This body joins motor, turning sleeve and carriage in a pick-and-place head, and feeds the sleeve vacuum and air (4 bar in test). Distances run from the motor's face toward the nozzle; (y, z) is from the axis. The motor is NEMA 11: pilot 22 x 2, M2.5 x 20 screws on a 23 square. The sleeve, put in from the nozzle's side, has lands of 19, 20 and 21 with seals at 5.1, 8.8 and 12.3, vacuum at 7.1, air at 10.5, and bearings of 25 outside from 14 to 28.5. The carriage plate lies at 30, with M4 screws at (51.5, -10.5), (51.5, 1), (25, -10.5) and 3 mm pins at (51.5, -4.75), (25, 1). On the motor's side come M5 fittings at (28, -3.5) and (41.5, -3.5), a 16 mm throttle cartridge at (20, -2) and a vacuum barb at (0, 17.5). A 6 x 4 x 3 Hall switch, adjustable lengthwise, sits below at 14.2. A snap ring at 28.5 keeps the bearings in. An M3 elbow on top, at 7 and y = 42.5, takes the vacuum from the fitting at y = 41.5 through a hose to the barb. An M3 earth brush enters at 20 from the side away from the manifold, an M3 earth screw sits on the motor's side at (35, 1.3), and two M2.5 screws at 4.5, y = -8 and 8, hold a bracket underneath. We need 300 a year.

Sleeve, seals and carriage pins must agree, so I want their bores from one set-up. The bores step up from 19.3 to 25.02 toward the nozzle, and a mill reaches grooves, galleries, bearing seat and dowel holes from that face. The block is 6061-T6, milled in four set-ups, with manifold and lug in one piece so that no drilled passage has to cross from one block to another.

Beside the bearings 2.5 mm of wall remains, with 2 below them and 1.3 at the corner notches. The snap ring's groove, 26 across, thins these to 2, 1.5 and 0.8. The lug is 8.5 mm thick for the M4 threads. Corner notches sink the motor's screws to 17.5 mm from its face, which leaves 2.5 mm of their length in the motor. A rib 8.5 wide holds the drilling from the vacuum barb, and a bay opens it to its gallery.

The Hall switch's slot is 10.5 long for a 6 mm body, which can slide about 2.6 mm between the rounded ends. It is 1.2 deep and leaves 0.8 over the bearing bore. A raised pad on the manifold and a nick in the rib complete the outline.

CAD program (CadQuery, mm):

```python
"""Housing. The motor's face is x = 0 and the nozzle lies toward -x; a size that ends in _AT is a distance from that face toward the nozzle."""

from math import radians, tan
import cadquery as cq

BREAK = 0.3  # edge break and least lead-in
TAP_DRILL = {2: 1.6, 2.5: 2.05, 3: 2.5, 4: 3.3, 5: 4.2}
FINE = 0.5
GROOVE_W = 1.2
SEAL_H = 1.6
MOTOR_HOLES, PILOT_D, PILOT_L = 23, 22, 2
BEARING_D = 25
BEARING_W = 4
BEARINGS_AT = (14, 24.5)
BEARING_SEAT_BORE = BEARING_D + 0.02  # the outer rings are bonded in with medium retaining compound, and come out with the housing warmed
LOCK_AT = BEARINGS_AT[1] + BEARING_W
LANDS = (19, 20, 21)
SEALS_AT = (5.1, 8.8, 12.3)
VACUUM_AT = 7.1
AIR_AT = 10.5
HOUSING_L, HOUSING_HALF, UNDERSIDE, CROWN, CROWN_R = 30, 15, -14.5, 16, 45
RIB_W, RIB_TOP, RIB_EDGE, BLEND_R, RIB_Z, NICK_W, NICK_L, NICK_DEPTH = 8.5, 20.5, 1, 3.2, 17.5, 1.5, 1.5, 0.6
MANIFOLD_Y, MANIFOLD_TOP, LUG_Y, LUG_T = 47.5, 5, 55.5, 8.5
PAD_AT, PAD_Y, PAD_L, PAD_W, PAD_H, PAD_R, PAD_EDGE = 16.5, 29, 15, 6, 3, 1.5, 1
NOTCH_AT, NOTCH_IN, NOTCH_R, MOTOR_HOLE_D = 17.5, MOTOR_HOLES / 2 - 3.2, 5, 2.9
LUG_HOLES_Y, LUG_HOLES_Z, INNER_HOLES_Y = 51.5, (-10.5, 1), 25  # the front face sits on the host's carriage: three M4 from the nozzle's side
DOWEL_D, DOWEL_L, DOWELS = 3, 6, [(LUG_HOLES_Y, sum(LUG_HOLES_Z) / 2), (INNER_HOLES_Y, LUG_HOLES_Z[1])]  # for the carriage's round and diamond pins
RECESS_D, RECESS_L, RELIEF_D = PILOT_D + 0.1, PILOT_L + 0.2, 23.2
SEAL_BORES, SEAL_ROOTS = [land + 0.3 for land in LANDS], [land + 2 * SEAL_H for land in LANDS]
GALLERIES = [(VACUUM_AT, 22), (AIR_AT, 23)]
BAY_D, BAYS = 20, [(VACUUM_AT, (0, 6.8)), (AIR_AT, (4.5, 0))]  # bays that open the galleries to the rib's passage and to the feed
CLIP_GROOVE_D, CLIP_W, CLIP_AT = BEARING_D + 1, 0.65, LOCK_AT
PASSAGE_D, FEED_AT, FEED_END_Y, LINK_AT, LINK_Z = TAP_DRILL[3], 11, 13.9, 17.5, -2.75
PORT_Z, AIR_Y, VACUUM_Y, VALVE_Y, VALVE_Z = -3.5, 28, 41.5, 20, -2
VALVE_THREAD, VALVE_TAP, VALVE_ROOM_L, VALVE_SEAT_D, VALVE_SEAT_L = 5, 6, 13, 3.8, LINK_AT + 0.7  # the seal's bore is smaller than the thread's core
VALVE_CORE = VALVE_THREAD - FINE
ELBOW_AT, ELBOW_Y, EARTH_SCREW, BRUSH_AT = 7, 42.5, (35, 1.3), 20
HALL_AT = 14.2
HALL_SLOT = (10.5, 4.1, 1.2)
HALL_SLOT_R = 1.3
BRACKET_SCREWS = [(-4.5, -8), (-4.5, 8)]
FRONT, REAR, DOWN, UP, NEAR, FAR = (-1, 0, 0), (1, 0, 0), (0, 0, -1), (0, 0, 1), (0, -1, 0), (0, 1, 0)
TAPPED = {  # mouth, the way that it faces, thread, depth of thread, depth of its drill
    "air port": ((0, AIR_Y, PORT_Z), REAR, 5, 5, 7),
    "vacuum port": ((0, VACUUM_Y, PORT_Z), REAR, 5, 5, 8.5),
    "barb": ((0, 0, RIB_Z), REAR, 3, 4.5, HOUSING_L / 2 + 1),
    "earth screw": ((0, *EARTH_SCREW), REAR, 3, 6.3, 7.5),
    "rib screw": ((-HOUSING_L, 0, RIB_Z), FRONT, 3, 5.5, HOUSING_L / 2 + 1),
    **{f"lug screw {n}": ((-HOUSING_L, LUG_HOLES_Y, z), FRONT, 4, LUG_T + 1.5, LUG_T + 2.6) for n, z in enumerate(LUG_HOLES_Z, 1)},
    "inner screw": ((-HOUSING_L, INNER_HOLES_Y, LUG_HOLES_Z[0]), FRONT, 4, LUG_T, LUG_T + 1.5),
    "elbow": ((-ELBOW_AT, ELBOW_Y, MANIFOLD_TOP), UP, 3, 4, MANIFOLD_TOP - PORT_Z),
    "brush": ((-BRUSH_AT, -HOUSING_HALF, 0), NEAR, 3, 3.7, 4.5),
    "link plug": ((-LINK_AT, MANIFOLD_Y, LINK_Z), FAR, 3, 4, MANIFOLD_Y - VALVE_Y),
    "feed plug": ((-FEED_AT, MANIFOLD_Y, 0), FAR, 3, 4, MANIFOLD_Y - FEED_END_Y),
    **{f"bracket screw {n}": ((x, y, UNDERSIDE), DOWN, 2.5, 3.7, 4.4) for n, (x, y) in enumerate(BRACKET_SCREWS, 1)},
}
IN_JIG = ("brush", "link plug", "feed plug")  # from the sides


def band(d, z0, z1):
    return [(d, z0), (d, z1)]


def drilling(mouth, way, d, depth, point=140):
    """The room that a drill leaves below a mouth that faces the given way."""
    tip = depth + d / 2 / tan(radians(point / 2))
    room = cq.Workplane("XZ").polyline([(0, 0), (d / 2, 0), (d / 2, -depth), (0, -tip)]).close().revolve(360, (0, 0, 0), (0, 1, 0))
    return cq.Workplane(obj=room.val().moved(cq.Plane(mouth, normal=way).location))


def threading(mouth, way, d, depth):
    """The room of a thread below a mouth that faces the given way."""
    return cq.Workplane(cq.Plane(mouth, normal=way)).circle(d / 2).extrude(-depth)


def housing_block():
    """The housing's outline across the spindle, in y and z, over its whole length."""
    crown = lambda y: (y, CROWN - CROWN_R + (CROWN_R ** 2 - y ** 2) ** 0.5)
    rib = RIB_W / 2
    middle = (HOUSING_HALF + rib) / 2
    block = (
        cq.Workplane("YZ", origin=(-HOUSING_L, 0, 0))
        .moveTo(*crown(-HOUSING_HALF))
        .lineTo(-HOUSING_HALF, UNDERSIDE)
        .lineTo(LUG_Y, UNDERSIDE)
        .lineTo(LUG_Y, MANIFOLD_TOP)
        .lineTo(HOUSING_HALF, MANIFOLD_TOP)
        .lineTo(*crown(HOUSING_HALF))
        .threePointArc(crown(middle), crown(rib))
        .lineTo(rib, RIB_TOP)
        .lineTo(-rib, RIB_TOP)
        .lineTo(*crown(-rib))
        .threePointArc(crown(-middle), crown(-HOUSING_HALF))
        .close()
        .extrude(HOUSING_L)
    )

    def corners(body, *spots):
        return body.newObject([body.edges(cq.selectors.NearestToPointSelector((-HOUSING_L / 2, *spot))).val() for spot in spots])

    block = corners(block, crown(rib), crown(-rib), (HOUSING_HALF, MANIFOLD_TOP)).fillet(BLEND_R)
    block = corners(block, (rib, RIB_TOP), (-rib, RIB_TOP)).fillet(RIB_EDGE)
    return corners(block, crown(HOUSING_HALF), crown(-HOUSING_HALF), (-HOUSING_HALF, UNDERSIDE), (LUG_Y, UNDERSIDE), (LUG_Y, MANIFOLD_TOP)).fillet(0.5)


def housing_bore():
    """Motor recess, seal grooves, galleries, bearing seat and clip groove, from the motor's face on."""
    groove = lambda at, d, before, after: [(before, at - GROOVE_W / 2), *band(d, at - GROOVE_W / 2, at + GROOVE_W / 2), (after, at + GROOVE_W / 2)]
    outline = [(RECESS_D + 2 * BREAK, 0), *band(RECESS_D, BREAK, RECESS_L), (SEAL_BORES[0], RECESS_L)]
    for n, bore in enumerate(SEAL_BORES):
        outline += groove(SEALS_AT[n], SEAL_ROOTS[n], bore, bore)
        if n < len(GALLERIES):
            outline += groove(*GALLERIES[n], bore, SEAL_BORES[n + 1])
    shoulder = BEARINGS_AT[0]
    return [*outline, (SEAL_BORES[-1], shoulder - BREAK), *band(RELIEF_D, shoulder - BREAK, shoulder), *band(BEARING_SEAT_BORE, shoulder, CLIP_AT),
            *band(CLIP_GROOVE_D, CLIP_AT, CLIP_AT + CLIP_W), *band(BEARING_SEAT_BORE, CLIP_AT + CLIP_W, HOUSING_L - BREAK), (BEARING_SEAT_BORE + 2 * BREAK, HOUSING_L)]


part = housing_block()

# the lug stands out beyond the manifold
part = part.cut(
    cq.Workplane("XY", origin=(LUG_T - HOUSING_L, MANIFOLD_Y, 0)).box(HOUSING_L, LUG_Y, 2 * LUG_Y, centered=(False, False, True))
)

# raised pad, blended at its top and foot
part = part.union(
    cq.Workplane("XY", origin=(-PAD_AT, PAD_Y, MANIFOLD_TOP)).rect(PAD_L, PAD_W).extrude(PAD_H).edges("|Z").fillet(PAD_R)
)
pad_region = cq.selectors.BoxSelector(
    (-PAD_AT - PAD_L / 2 - PAD_EDGE, PAD_Y - PAD_W / 2 - PAD_EDGE, MANIFOLD_TOP - PAD_EDGE),
    (-PAD_AT + PAD_L / 2 + PAD_EDGE, PAD_Y + PAD_W / 2 + PAD_EDGE, MANIFOLD_TOP + PAD_H + PAD_EDGE),
)
part = part.edges(pad_region - cq.selectors.StringSyntaxSelector("|Z")).fillet(PAD_EDGE)

# nick in the rib's front edge
part = part.cut(cq.Workplane("XY", origin=(-HOUSING_L, 0, RIB_TOP)).slot2D(2 * NICK_L, NICK_W).extrude(-NICK_DEPTH))

# notches for the heads of the motor's screws
part = part.cut(
    cq.Workplane("YZ", origin=(-HOUSING_L, 0, 0))
    .rarray(2 * NOTCH_IN + 2.5 * NOTCH_R, 2 * NOTCH_IN + 2.5 * NOTCH_R, 2, 2)
    .rect(2.5 * NOTCH_R, 2.5 * NOTCH_R)
    .extrude(HOUSING_L - NOTCH_AT)
    .edges("|X")
    .fillet(NOTCH_R)
)
part = part.cut(
    cq.Workplane("YZ", origin=(-HOUSING_L, 0, 0)).rarray(MOTOR_HOLES, MOTOR_HOLES, 2, 2).circle(MOTOR_HOLE_D / 2).extrude(HOUSING_L)
)

for dowel in DOWELS:
    part = part.cut(drilling((-HOUSING_L, *dowel), FRONT, DOWEL_D, DOWEL_L))

part = part.cut(
    cq.Workplane("XZ")
    .polyline([(-z, d / 2) for d, z in [*housing_bore(), (0, HOUSING_L), (0, 0)]])
    .close()
    .revolve(360, (0, 0, 0), (1, 0, 0))
)
for at, centre in BAYS:
    part = part.cut(cq.Workplane("YZ", origin=(-at, *centre)).circle(BAY_D / 2).extrude(GROOVE_W / 2, both=True))

for name, (mouth, way, thread, depth, drilled) in TAPPED.items():  # ports, passages and screw holes
    part = part.cut(threading(mouth, way, thread, depth))
    part = part.cut(drilling(mouth, way, TAP_DRILL[thread], drilled, 118 if name in IN_JIG else 140))

# air goes from its port through the link to the throttle's tip
part = part.cut(drilling((0, AIR_Y, PORT_Z), REAR, PASSAGE_D, LINK_AT + 1.5))

# and from the throttle's side through the feed to its gallery
valve = (0, VALVE_Y, VALVE_Z)
part = part.cut(threading(valve, REAR, VALVE_THREAD, VALVE_TAP))
part = part.cut(drilling(valve, REAR, VALVE_CORE, VALVE_ROOM_L, 60))
part = part.cut(drilling(valve, REAR, VALVE_SEAT_D, VALVE_SEAT_L))

# slot for the Hall switch
part = part.cut(
    cq.Workplane("XY", origin=(-HALL_AT, 0, UNDERSIDE)).rect(*HALL_SLOT[:2]).extrude(HALL_SLOT[2]).edges("|Z").fillet(HALL_SLOT_R)
)

result = part
```
